This piece leads table tennis balls, 40 to 40.6 mm, from a spiral track down through a launcher's deck. The user drops it in by hand. Datum: table z 0, body axis x = y = 0, front −y; mm.

The deck's top is z 143.5. Its hole is 46.9 across at (0, −23) and 5 deep, narrowing 0.8° a side, with a 5.7 round notch centred on (−10.9, −43.5). A 38.7 column stands at (0, 22).

The first ramp arrives at 204° round that column, anticlockwise from +x. Its trough has 22.5 radius, on a 45 track radius, with its rim at z 177, and its end needs support. From there it climbs clockwise at 0.2 mm a degree. At that end the trough's underside is at z 152.8, and that of its outer rim, which reaches 72 from the column's axis, at z 174.6.

One ball waits below at (0, −21.8, 111) and must leave forward when lowered. From the rear, a 3.2 thick gate finger swings in at x 0, up to z 129.5. A finger may press the rim with 20 N. We need 50,000 a year.

Balls must turn from rolling to falling without wedging, and the piece must come out by hand. PP, injection moulded with 1.5 mm trough walls and parted at the rim, suits a light, tough bowl.

The trough dives at 0.26 mm a degree toward the hole, so balls behind do not lift the one at the mouth. The spout's bore is 43.2 mm, which leaves the largest ball 2.6 mm of play. It ends at z 115, just above the waiting ball's centre: it steadies that ball, yet lets it out forward once lowered. A slot in its rear, 5 mm wide and up to z 132, clears the gate finger.

Outside, a shoulder stands on the deck and a slight taper enters the hole. A round rib fits the notch and fixes the angle. A foot under the trough's high end carries load to the deck, and two tongues there support the first ramp.

On foot and shoulder alone, 20 N on the outer rim would tip the piece. The finger presses up to 22 mm outside the line on which they stand, a moment of 440 N mm, and only the piece's weight, about 0.15 N, would hold the far side down. So the spout has a springy catch at its rear right, 32° round the hole from +x, with a barb that hooks under the hole's lower edge at z 138.5. It lies 47 mm from that line, so it must hold 440 / 47 = 9.4 N.

The barb is 1.6 mm proud. The spout's play in the hole takes up 0.5 mm of that, and the thin spout can go oval by about as much again, so a barb of 0.8 mm could slip out. The 0.6 mm left bends the catch's leaf, which is 8 mm wide, 1.2 thick and 6.2 long down to the barb's crest. With 1000 MPa for PP bent this far, that takes 3 × 1000 × 1.15 × 0.6 / 6.2³ = 8.7 N. The barb's 45° flank turns this into 8.7 × 1.3 / 0.7 = 16 N at a friction of 0.3, and 13 N at 0.2, which still lets go by hand. A slide in the mould forms the barb and the slit round the leaf.

The part in FreeCAD (millimetres):

```python
"""Funnel."""

import math

import FreeCAD as App
import Part
from FreeCAD import Vector

WINDOW_LEAN = 3
X, Y, Z = Vector(1, 0, 0), Vector(0, 1, 0), Vector(0, 0, 1)


def polar(centre, radius, angle):
    return centre[0] + radius * math.cos(math.radians(angle)), centre[1] + radius * math.sin(math.radians(angle))


def place(x, y, z, angle=0):
    """A placement at this point, turned about the upright axis."""
    return App.Placement(Vector(x, y, z), App.Rotation(Z, angle))


DECK_Z = 143.5
RIB_T = 1.2
COLUMN = (0, 22)
HUB_R = 19
RISE = 36
CONE = math.tan(math.radians(0.8))  # the spout enters a matching taper in the deck, and stops on a shoulder
SOCKET_Z = 177
JOINT_ANGLE = 204
CLIMB = RISE / 180  # mm a degree
TRACK_R, TROUGH_R, TROUGH_WALL, TROUGH_LIFT = 45, 22.5, 1.5, 1  # the trough's arc has its centre TROUGH_LIFT above the rim
KEEL_T = 2.7
LIP_R, LIP_T, JOINT_GAP = 72, 2.4, 0.3  # the gap is in degrees
TONGUE_ROOT, TONGUE = 3.5, 3  # degrees that the lugs reach back and across a joint
DROP = (COLUMN[0], COLUMN[1] - TRACK_R)
SPOUT_R = 23.2
SPOUT_BORE_R = 21.6
SPOUT_Z = 115
BOWL_Z, BOWL_TOP, BOWL_R, BOWL_TOP_R, BOWL_SHIFT = 154, 182, 24.4, 26, 5
FUNNEL_CLIMB = 0.26  # the trough dives here, so that the queue does not lift the ball at the mouth
FUNNEL_END, FUNNEL_TILT = 272, (5, -1.3)  # the rim dips toward the front
RIB_R, RIB_ANGLE, RIB_LEAN = 2.6, 242, 1.8
RIB_AT = polar(DROP, SPOUT_R, RIB_ANGLE)
FUNNEL_FOOT_ANGLE, FUNNEL_FOOT_W = JOINT_ANGLE + 8, 6  # a foot under the trough's high end
SPOUT_SLOT_W, SPOUT_SLOT_Z = 5, 132  # way for the gate's upper finger
# A springy catch under the deck's hole keeps a finger on the outer rim from tipping the funnel: 9.4 N needed, about 16 N held
CATCH_ANGLE, CATCH_W, CATCH_SLIT, CATCH_ROOT, CATCH_TIP = 32, 8, 1.2, 143, 132  # its leaf hangs from the root
BARB, BARB_Z = 1.6, 138.4  # the barb's flank begins just under the hole's lower edge


def placed(shape, placement):
    return shape.transformed(placement.toMatrix())


def turned(points, at=(0, 0)):
    """The solid of a (radius, z) outline about an upright axis, with its seam at the rib."""
    outline = [Vector(r, 0, z) for r, z in points]
    solid = Part.Face(Part.makePolygon(outline + outline[:1])).revolve(Vector(0, 0, 0), Z, 360)
    return placed(solid, place(*at, 0, RIB_ANGLE))


def circle(x, y, z, radius):
    return Part.Wire([Part.makeCircle(radius, Vector(x, y, z))])


def leaning_box(length, width, height, lean):
    """A box about the upright axis that widens away from z = 0 by this angle."""
    wires = []
    for z in (0, height):
        grow = abs(z) * math.tan(math.radians(lean))
        x, y = length / 2 + grow, width / 2 + grow
        wires.append(Part.makePolygon([Vector(-x, -y, z), Vector(x, -y, z), Vector(x, y, z), Vector(-x, y, z), Vector(-x, -y, z)]))
    return Part.makeLoft(wires, True, True)


SOCKET_TOP = place(*COLUMN, SOCKET_Z, JOINT_ANGLE)


def wound(section, start, end, climb=CLIMB):
    """A (radius, z) section swept up the spiral between two angles, counted clockwise from +x, where z is the section's own."""
    path = Part.makeHelix(360 * climb, (end - start) * climb, TRACK_R, 0, True)
    solid = path.makePipeShell([section], True, True)
    return placed(solid, place(0, 0, start * climb, -start))


def trough_arc(radius, z):
    """The inner, lowest and outer points of an arc about the trough's centre that ends at height z."""
    half = math.sqrt(radius ** 2 - (TROUGH_LIFT - z) ** 2)
    return Vector(TRACK_R - half, 0, z), Vector(TRACK_R, 0, TROUGH_LIFT - radius), Vector(TRACK_R + half, 0, z)


KEEL = TROUGH_LIFT - TROUGH_R - KEEL_T


def trough_fill(radius, top):
    """The trough's arc filled, its sides carried on up to this height."""
    arc = trough_arc(radius, 0)
    flare = top * TROUGH_LIFT / radius
    sides = Part.makePolygon([arc[2], Vector(arc[2].x + flare, 0, top), Vector(arc[0].x - flare, 0, top), arc[0]])
    return Part.Wire([Part.Arc(*arc).toShape()] + sides.Edges)


def patch(r0, r1, z0, z1):
    return Part.makePolygon([Vector(r0, 0, z0), Vector(r1, 0, z0), Vector(r1, 0, z1), Vector(r0, 0, z1), Vector(r0, 0, z0)])


JOINT_LUGS = [((TRACK_R - 3, TRACK_R + 3, KEEL - 2, KEEL + KEEL_T - 0.6), (TRACK_R - 2.6, TRACK_R + 2.6, KEEL - 1.8, KEEL - 0.1)),
              ((LIP_R - 4, LIP_R - 0.7, -LIP_T - 2, -LIP_T + 0.5), (LIP_R - 2.9, LIP_R - 1, -LIP_T - 1.8, -LIP_T - 0.1))]


def joint_lugs(end):
    """The lugs of a trough that ends at this angle."""
    lugs = []
    for root, tongue in JOINT_LUGS:
        share = TRACK_R / root[1]
        lugs += [wound(patch(*root), end - TONGUE_ROOT * share, end - JOINT_GAP / 2), wound(patch(*tongue), end - 2 * share, end + TONGUE * share)]
    return lugs


FUNNEL_RIM = App.Placement(Vector(*polar(COLUMN, LIP_R, JOINT_ANGLE), SOCKET_Z),
                           App.Rotation(X, FUNNEL_TILT[0]) * App.Rotation(Y, FUNNEL_TILT[1]))


def funnel_body(depth, overrun=0):
    """Trough and bowl of the funnel, this deep under their outside."""
    # drawn half a turn round, so that the bowl's seam falls in the trough's mouth
    bowl = Part.makeLoft([circle(0, 0, BOWL_Z, BOWL_R - depth), circle(-BOWL_SHIFT, 0, BOWL_TOP, BOWL_TOP_R - depth)], True, True)
    bowl = placed(bowl, place(*DROP, 0, 180))
    if depth:
        inside = SPOUT_BORE_R + TROUGH_WALL - depth
        flank = [(0, SPOUT_Z - 1), (inside, SPOUT_Z - 1), (inside + (DECK_Z - SPOUT_Z) * CONE, DECK_Z + 1)]
    else:  # a shoulder stands on the deck, and the taper below it slips into the sleeve
        flank = [(0, SPOUT_Z), (SPOUT_R - (DECK_Z - SPOUT_Z) * CONE, SPOUT_Z), (SPOUT_R, DECK_Z), (BOWL_R - 0.2, DECK_Z)]
    spout = turned([*flank, (BOWL_R - depth, BOWL_Z), (0, BOWL_Z)], DROP)
    trough = wound(trough_fill(TROUGH_R + TROUGH_WALL - depth, 22), JOINT_ANGLE - FUNNEL_END, overrun - JOINT_GAP, FUNNEL_CLIMB)
    return bowl.fuse(spout).fuse(placed(trough, SOCKET_TOP))


def past_funnel_joint():
    return placed(Part.makeBox(LIP_R, 40, 40, Vector(HUB_R - 3, -40, -30)), SOCKET_TOP * place(0, 0, 0, JOINT_GAP))


def spout_slot():
    slot = leaning_box(SPOUT_SLOT_W, 4, SPOUT_Z - 2 - SPOUT_SLOT_Z, WINDOW_LEAN)
    return placed(slot, place(DROP[0], DROP[1] + SPOUT_BORE_R + 1, SPOUT_SLOT_Z))


CATCH_PLACE = place(*DROP, 0, CATCH_ANGLE)


def catch_barb():
    """The catch's barb: a lead-in below, and above it a 45 degree flank that lets go."""
    base = SPOUT_R - (DECK_Z - BARB_Z) * CONE
    barb = turned([(base - 0.6, BARB_Z + 0.6), (base + BARB, BARB_Z - BARB), (base + BARB, BARB_Z - BARB - 0.3), (base - 0.6, CATCH_TIP)])
    width = CATCH_W + CATCH_SLIT
    barb = barb.common(Part.makeBox(8, width, 10, Vector(SPOUT_R - 4, -width / 2, CATCH_TIP - 1)))
    return placed(barb, CATCH_PLACE)


def catch_slit():
    """The slit down both sides of the catch's leaf and under its tip, rounded at the root."""
    width = CATCH_W + 2 * CATCH_SLIT
    slit = Part.makeBox(6, width, CATCH_ROOT - CATCH_TIP + CATCH_SLIT, Vector(SPOUT_R - 3, -width / 2, CATCH_TIP - CATCH_SLIT))
    slit = slit.cut(Part.makeBox(6, CATCH_W, CATCH_ROOT - CATCH_TIP + 1, Vector(SPOUT_R - 3, -CATCH_W / 2, CATCH_TIP)))
    root = [e for e in slit.Edges if e.CenterOfMass.z > CATCH_ROOT - 0.1 and abs(e.Length - 6) < 0.01]
    return placed(slit.makeFillet(0.5, root), CATCH_PLACE)


def rim_lip():
    """The flat lip round the rim, with round ends and edges."""
    centre = polar((0, 0), -LIP_R, JOINT_ANGLE)
    half = LIP_R - TRACK_R + 0.4
    start, end = JOINT_ANGLE - 1, FUNNEL_END + 4
    middle = (start + end) / 2
    outer = [polar(centre, TRACK_R + half, angle) for angle in (start, middle, end)]
    inner = [polar(centre, TRACK_R - half, angle) for angle in (end, middle, start)]
    end_tip = polar(polar(centre, TRACK_R, end), half, end + 90)
    start_tip = polar(polar(centre, TRACK_R, start), half, start - 90)
    arcs = [outer, (outer[2], end_tip, inner[0]), inner, (inner[2], start_tip, outer[0])]
    outline = Part.Wire([Part.Arc(*[Vector(x, y, 0) for x, y in arc]).toShape() for arc in arcs])
    lip = Part.Face(outline).extrude(Vector(0, 0, -LIP_T))
    lip = lip.makeFillet(1, [e for e in lip.Edges if isinstance(e.Curve, Part.Circle)])
    return placed(lip, FUNNEL_RIM)


funnel = funnel_body(0, 1)
rib = Part.makeLoft([circle(*polar(RIB_AT, out, RIB_ANGLE), z, radius)
                     for z, out, radius in ((DECK_Z - 3, 0, RIB_R - 0.1), (BOWL_TOP, RIB_LEAN, RIB_R + 0.5))], True, True)  # the rib is the funnel's key in the deck
funnel = funnel.fuse(rib)
foot = leaning_box(FUNNEL_FOOT_W, RIB_T - 0.2, BOWL_Z - DECK_Z, 1)
funnel = funnel.fuse(placed(foot, place(*polar(COLUMN, TRACK_R, FUNNEL_FOOT_ANGLE), DECK_Z, FUNNEL_FOOT_ANGLE)))
above_rim = Part.makeBox(400, 400, 100, Vector(-200, -200, -LIP_T / 2))
funnel = funnel.cut(placed(above_rim, FUNNEL_RIM))
funnel = funnel.fuse(rim_lip())
funnel = funnel.cut(funnel_body(TROUGH_WALL, 3))
funnel = funnel.cut(past_funnel_joint())
funnel = funnel.cut(Part.makeCylinder(HUB_R + 0.6, BOWL_TOP + 5 - DECK_Z, Vector(*COLUMN, DECK_Z)))
funnel = funnel.cut(spout_slot())
funnel = funnel.fuse(catch_barb())
funnel = funnel.cut(catch_slit())  # it also trims the barb's sides
for lug in joint_lugs(-JOINT_GAP):
    funnel = funnel.fuse(placed(lug, SOCKET_TOP))

result = funnel.removeSplitter()
Part.show(result)
```
